Needed: the journal at each end of a 3.5 m welded beam, on which the beam turns 176° against the arms that carry it.

From the outer face of the beam's end plate, outward positive:
- End plate: 25 thick, so its inner face is at -25. Its bore is cut to suit the journal. Inside there is free room to -100.
- Bearing: bought self-aligning insert, bore 50, from 126 to 177.6, centred at 145, with grub screws near its outer end. They also hold the beam sideways.

The load on one bearing is up to 4.5 kN, from any side as the beam turns. The beam is a weldment, so the distance between its ends can be a few millimetres out. Two per machine, 24 a year, in glass dust.

Bending is worst where the journal leaves the end plate: 4.5 kN x 145 mm = 0.65 kN m. At the bearing's own 50 mm that would be 53 MPa beside a weld. I make the root 65 mm, which brings it down to 24, and step to 50 only at the bearing.

The stub passes right through the plate and stands 15 proud inside. It can then be welded on both sides, and neither weld works alone in bending. S355 bar welds well and is turned in one piece, 230 long.

The shoulder lies at 121, 5 short of the insert. A beam that comes out slightly long still fits, and the grub screws fix its place. The 50 mm journal runs 12 past the insert, so the screws bear on full diameter. Its size is 49.98, to slide in by hand.

The model, in FreeCAD:

```python
"""Beam stub. z = 0 is the end plate's inner face, which the brief puts at -25; +z points outward."""

import FreeCAD as App
import Part
from FreeCAD import Vector

ARM_X = 1920
UCP210 = dict(bore=50, ring=(62.5, 51.6, 19))
SET_BACK = 5  # of a shaft's shoulder from its pillow block, for the weldments' tolerance; the grub screws locate the shaft
BEAM_HALF = 1750
STUB_D, STUB_IN, STUB_OUT = 65, 15, 45
LEAD = 1  # lead-in chamfer on each free corner

STUB_SHOULDER = ARM_X - UCP210["ring"][2] - SET_BACK - BEAM_HALF
JOURNAL_LENGTH = SET_BACK + UCP210["ring"][2] + STUB_OUT

body = Part.makeCylinder(STUB_D / 2, STUB_IN + STUB_SHOULDER, Vector(0, 0, -STUB_IN))
body = body.makeChamfer(LEAD, [e for e in body.Edges if isinstance(e.Curve, Part.Circle)])

journal = Part.makeCylinder((UCP210["bore"] - 0.02) / 2, JOURNAL_LENGTH, Vector(0, 0, STUB_SHOULDER))
end_edges = [e for e in journal.Edges
             if isinstance(e.Curve, Part.Circle) and e.CenterOfMass.z > STUB_SHOULDER + JOURNAL_LENGTH / 2]
journal = journal.makeChamfer(LEAD, end_edges)

result = body.fuse(journal).removeSplitter()
Part.show(result)
```
